This spur wheel turns a robot's hollow forearm, through a peak of 3,660 N m at up to 28 rpm, in an oil-filled case. Datum is the end face of the forearm's shaft; heights count away from the shaft.

- Shaft: a Ø84 pilot bore, 8 deep; eleven M12 x 40 screws (class 12.9) and one Ø10 dowel at twelve even places on a 107 circle.
- Bearing: a shim ring, Ø130 to Ø144, lies level with the shaft's end. The wheel clamps it.
- Pinion: module 4, 15 teeth, 20°, shifted +0.3, 150 mm away, from 2 to 48 mm high.
- Cable tube: Ø72 outside, Ø62 bore, pressed in from the free side until its end is level with the datum.

Another wheel passes over the free face at 48 mm, and the case's floor lies 1 mm below datum. Play at the teeth: 0.1 mm in the mesh. 1,500 a year.

At 3,660 N m the teeth carry 3,660 / 0.12 = 30.5 kN. That calls for case-hardened flanks, so the wheel is 16MnCr5: turned, hobbed, hardened, then ground at the flanks, the spigot, the Ø144 shoulder, the tube's seat and the dowel hole.

A 4:1 stage gives 60 teeth. They are shifted by -0.3, which keeps the 150 mm centres with the pinion's +0.3. The teeth are 44 mm wide, from 2 to 46 mm, and so stay 2 mm under the passing wheel.

A spigot of Ø84.02 is drawn into the shaft's pilot without play. The Ø144 shoulder beside it presses on the shim. The web is 20 mm thick, and a Ø132 recess above it takes the screw heads. Eleven M12 screws at about 70 kN hold 770 kN x 0.12 x 0.0535 m = 4.9 kN m by friction, before the dowel helps. The Ø72 seat ends on a Ø62 step, which stops the cable tube at the datum.

The part in FreeCAD (millimetres):

```python
"""Roll wheel. Z points away from the shaft, whose end face, the brief's datum, lies at Z = 119."""

import math
import FreeCAD as App
import Part
from FreeCAD import Vector

Z = Vector(0, 0, 1)
ORIGIN = Vector(0, 0, 0)
STOCK = 3
LEAD = 0.5
BEARING_PRESS = 0.02
CLEARANCE = 13.5
DOWEL = 10


def circle_of(count, pcd, z, first):
    """Points evenly round a bolt circle, from the angle `first`."""
    turns = [math.radians(first + 360 * k / count) for k in range(count)]
    return [Vector(pcd / 2 * math.cos(a), pcd / 2 * math.sin(a), z) for a in turns]


def dowelled(pcd, z):
    """A bolt circle that carries torque: the place of its dowel, and those of its eleven screws."""
    places = circle_of(12, pcd, z, 45)
    return places[:1], places[1:]


class Gear:
    """A spur gear with 20 degree involute teeth, each thinner by `backlash`."""

    def __init__(self, module, teeth, backlash, shift=0):
        self.module = module
        self.teeth = teeth
        self.backlash = backlash
        self.shift = shift
        self.pitch = module * teeth / 2
        self.tip = self.pitch + module * (1 + shift)
        self.root = self.pitch - module * (1.25 - shift)


OUTPUT_WHEEL = Gear(4, 60, 0.05, -0.3)
TRAIN_BEARINGS = 119
OUTPUT_FACE = (121, 165)
TUBE_BORE = 84
GRIP = 20
SLEEVE_HUB, SLEEVE_BORE, WHEEL_RECESS = 72, 62, TRAIN_BEARINGS + GRIP
WHEEL_DOWEL, WHEEL_PLACES = dowelled(107, WHEEL_RECESS)
ROLL_SHIM = 144
PRESSURE_ANGLE = math.radians(20)


def on_flank(gear, r, side, tooth):
    """A point on one flank of a tooth, or on its middle line."""
    def involute(radius):
        a = math.acos(min(gear.pitch * math.cos(PRESSURE_ANGLE) / radius, 1))
        return math.tan(a) - a

    half = (math.pi / 2 + 2 * gear.shift * math.tan(PRESSURE_ANGLE) - gear.backlash / gear.module) / gear.teeth + involute(gear.pitch)
    angle = 2 * math.pi * tooth / gear.teeth + side * (half - involute(r))
    return Vector(r * math.cos(angle), r * math.sin(angle), 0)


def tooth_outline(gear):
    root, tip = gear.root, gear.tip
    # a strongly curved flank takes two arcs
    arcs = [[root + share * (tip - root) for share in shares] for shares in ((0, 0.12, 0.35), (0.35, 0.65, 1))]
    edges = []
    for k in range(gear.teeth):
        points = [[on_flank(gear, r, -1, k) for r in radii] for radii in arcs]
        points.append([on_flank(gear, tip, side, k) for side in (-1, 0, 1)])
        points += [[on_flank(gear, r, 1, k) for r in radii[::-1]] for radii in arcs[::-1]]
        points.append([on_flank(gear, root, 1, k), on_flank(gear, root, 0, k + 0.5), on_flank(gear, root, -1, k + 1)])
        edges += [Part.Arc(*p).toShape() for p in points]
    return Part.Face(Part.Wire(edges))


# The half section of the turned piece, with its outer edges chamfered
journal, shim, outside = (TUBE_BORE + BEARING_PRESS) / 2, ROLL_SHIM / 2, OUTPUT_WHEEL.tip + 1
bore, hub, recess = SLEEVE_BORE / 2, SLEEVE_HUB / 2, 132 / 2
bottom = TRAIN_BEARINGS - 6
section = [
    (journal - LEAD, bottom),
    (journal, bottom + LEAD),
    (journal, TRAIN_BEARINGS),
    (shim - LEAD, TRAIN_BEARINGS),
    (shim, TRAIN_BEARINGS + LEAD),
    (shim, OUTPUT_FACE[0]),
    (outside, OUTPUT_FACE[0]),
    (outside, OUTPUT_FACE[1]),
    (recess + LEAD, OUTPUT_FACE[1]),
    (recess, OUTPUT_FACE[1] - LEAD),
    (recess, WHEEL_RECESS),
    (hub + LEAD, WHEEL_RECESS),
    (hub, WHEEL_RECESS - LEAD),
    (hub, TRAIN_BEARINGS),
    (bore + LEAD, TRAIN_BEARINGS),
    (bore, TRAIN_BEARINGS - LEAD),
    (bore, bottom + LEAD),
    (bore + LEAD, bottom),
]
points = [Vector(r, 0, z) for r, z in section]
blank = Part.Face(Part.makePolygon(points + points[:1])).revolve(ORIGIN, Z, 360)

gear = blank.common(tooth_outline(OUTPUT_WHEEL).extrude(Z * 200))

# screw holes and dowel hole
holes = [Part.makeCylinder(d / 2, GRIP + 1 + STOCK, p - Z * (GRIP + 1))
         for d, places in ((CLEARANCE, WHEEL_PLACES), (DOWEL, WHEEL_DOWEL)) for p in places]

result = gear.cut(holes)
Part.show(result)
```
